The ring closes the front of an ion source's frame and locates its removable grid set. Heights count down from the face on which the set rests; angles count from the locating pin.

- Pin: 5 mm, 270 mm from the axis.
- Grid set, 27 kg: four M8 screws on 540 mm, at 80° and every 90°; four 10 mm guide legs at x ±251, y ±77 mm.
- Frame: six M6 cap screws from above on 562.8 mm, at 35° and every 60°, heads below the face.
- Shroud: 579 mm bore, eight radial M6 screws 8 mm down, at 27.5° and every 45°. Inside its seam, at 185°, a backing strip 45 mm wide reaches in to 288 mm radius and its rivet heads to 285.6 mm; both slide past.
- Inside: a live ring, 470 mm across. Two contact straps 12 mm wide, reaching 266 mm radius, pass down at 153.5° and 206.5°. They must not be crushed if the set is offered half a turn out.
- With the set off, about 70 kg hangs from the M8 threads.
- Vacuum; 40 yearly.

One stiff ring can take every screw here, so I turn it from 304 on a vertical lathe and then mill and drill it. It is 578.8 mm outside, 0.1 mm clear of the shroud all round, with a chamfer to lead the shroud on. The 500 mm bore stands 15 mm from the live ring.

The thickness is 16 mm. That gives the M8 lifting threads two diameters of length, and leaves 9.5 mm under the frame screws, whose heads sit in pockets 11 mm wide and 6.5 mm deep. The radial M6 threads enter at mid-thickness, 12 mm deep.

A flat 284 mm from the axis lets the seam's rivets slide past. The straps pass through notches 18 mm wide that reach 269 mm radius. I cut the same two notches opposite, so a set offered the wrong way round stops on the pin and not on its straps. The leg holes are 10.5 mm, loose enough to enter by hand.

The part in build123d (millimetres):

```python
"""Front ring."""

from math import cos, radians, sin
from build123d import *

def polar(r, angle):
    return r * cos(radians(angle)), r * sin(radians(angle))


def angles(n, start):
    return [start + 360 * i / n for i in range(n)]


def bolt_circle(d, n, start=0):
    return [polar(d / 2, a) for a in angles(n, start)]


def radial(r, turns, heights):
    return [Rot(0, 0, a) * Pos(r, 0, z) * Rot(0, 90, 0) for a in turns for z in heights]


DOWN = (0, 0, -1)
PITCH = {2: 0.4, 3: 0.5, 4: 0.7, 5: 0.8, 6: 1, 8: 1.25}
CLEAR = {2: 2.4, 3: 3.4, 4: 4.5, 5: 5.3, 6: 6.6, 8: 9}
BODY_D, BODY_H = 582, 372
SHEET = 1.5
INSIDE_R = BODY_D / 2 - SHEET
SEAM = 185
RIM_ANGLES, RIM_Z = angles(8, SEAM + 22.5), (-14, 14 - BODY_H)
POST_ANGLES = angles(6, SEAM + 30)
FRONT_T = 6
FRONT_SCREWS = bolt_circle(540, 4, -10)
PIN_AT = (270, 0)
PIN_D = 5
HANDLE_X = 251
HANDLE_SPAN = 154
HANDLE_ENDS = [(0, -HANDLE_SPAN / 2), (0, HANDLE_SPAN / 2)]
HANDLE_FEET = [(x, y) for x in (HANDLE_X, -HANDLE_X) for _, y in HANDLE_ENDS]
LEG_HOLE = 10.5
LEAD_ANGLES = SCREEN_ANGLE, ACCEL_ANGLE = 180 + 26.5, 180 - 26.5
RING_D, RING_BORE, RING_T, RIM_TAP, SEAM_FLAT, HEAD_BORE = 2 * INSIDE_R - 0.2, 500, 16, 12, 284, (11, 6.5)
RING_RIM = radial(RING_D / 2, RIM_ANGLES, [RIM_Z[0] + FRONT_T])
POST_W = 16
POST_R = (RING_D - POST_W) / 2
POSTS = [polar(POST_R, a) for a in POST_ANGLES]
NOTCH, STRAP_NOTCHES = (38, 18, 4), [Rot(0, 0, b) * Pos(RING_BORE / 2, 0) for a in LEAD_ANGLES for b in angles(2, a)]


def stepped(z, *steps):
    """The outline of a turned piece from z on: each step is a diameter and the height at which it ends."""
    starts = [z, *(end for _, end in steps)]
    return [(d / 2, level) for (d, end), start in zip(steps, starts) for level in (start, end)]


def tipped(outline, size):
    """The outline with a chamfer at its upper end."""
    r, z = outline[-1]
    return [*outline[:-1], (r, z - size), (r - size, z)]


RING_OUTSIDE = tipped(stepped(-RING_T, (RING_D, 0)), 1)


def closed(outline):
    return Face(Wire.make_polygon([(r, 0, z) for r, z in outline]))


def section(outline):
    """The face between an outline and the axis."""
    return closed([*outline, (0, outline[-1][1]), (0, outline[0][1])])


def holes(places, d, depth=None):
    with Locations(*places):
        Hole(d / 2, depth)


def tapped(places, d, depth):
    holes(places, d, depth)
    holes(places, d - PITCH[d], depth + 3 * PITCH[d])


def frame_ring(d, bore, notches=()):
    """A ring with a flat that lets the seam strip pass, and notches for the grid straps."""
    with BuildSketch() as sketch:
        Circle(d / 2)
        Circle(bore / 2, mode=Mode.SUBTRACT)
        with Locations(Rot(0, 0, SEAM) * Pos(SEAM_FLAT, 0)):
            Rectangle(d, d, align=(Align.MIN, Align.CENTER), mode=Mode.SUBTRACT)
        for notch in notches:
            with Locations(notch):
                RectangleRounded(*NOTCH, mode=Mode.SUBTRACT)
    return sketch.face()


with BuildPart() as part:
    extrude(frame_ring(BODY_D, RING_BORE, STRAP_NOTCHES), RING_T, dir=DOWN)
    revolve(section(RING_OUTSIDE), mode=Mode.INTERSECT)
    holes(FRONT_SCREWS, 8)
    holes(HANDLE_FEET, LEG_HOLE)
    holes([PIN_AT], PIN_D)
    holes(POSTS, CLEAR[6])
    holes(POSTS, *HEAD_BORE)
    tapped(RING_RIM, 6, RIM_TAP)

result = part.part
```
